- Shows that a toy quadcopter has passed its final flight test. It goes on last, by hand.
- Place: the middle of the flat plastic underside, 5.5 mm above the floor when the craft stands.
- Openings in that underside start 10.2 mm from the centre on two sides and 15.8 mm on the other two. They must stay free.
- It gets rubbed by carpet and by fingers, and must not lift at its edge.
- It carries no load, and needs room for a short inspection mark.
- One for each craft, 100,000 a year.

Rubbing on carpet would soon fray paper, so the sticker is self-adhesive PET film, cut with a steel-rule die.

It is a plain disc. A disc has no corner for a fingernail or a carpet loop to catch, and the worker needn't turn it to line it up. At 7.6 mm across it has room for a short mark and can be picked up by hand. Centred, its edge stays 10.2 - 3.8 = 6.4 mm from the nearest opening, so a carelessly placed one still covers nothing. The film is 0.1 mm thick, which leaves 5.4 mm to the floor.

The part in build123d (millimetres):

```python
"""Sticker, the way up it sits under the craft: z = 0 is the marked face, 5.4 mm above the floor, and the adhesive is on top."""

from build123d import *

STICKER_D, STICKER_THICK = 7.6, 0.1
UP = (Align.CENTER, Align.CENTER, Align.MIN)

with BuildPart() as sticker:
    Cylinder(STICKER_D / 2, STICKER_THICK, align=UP)

result = sticker.part
```
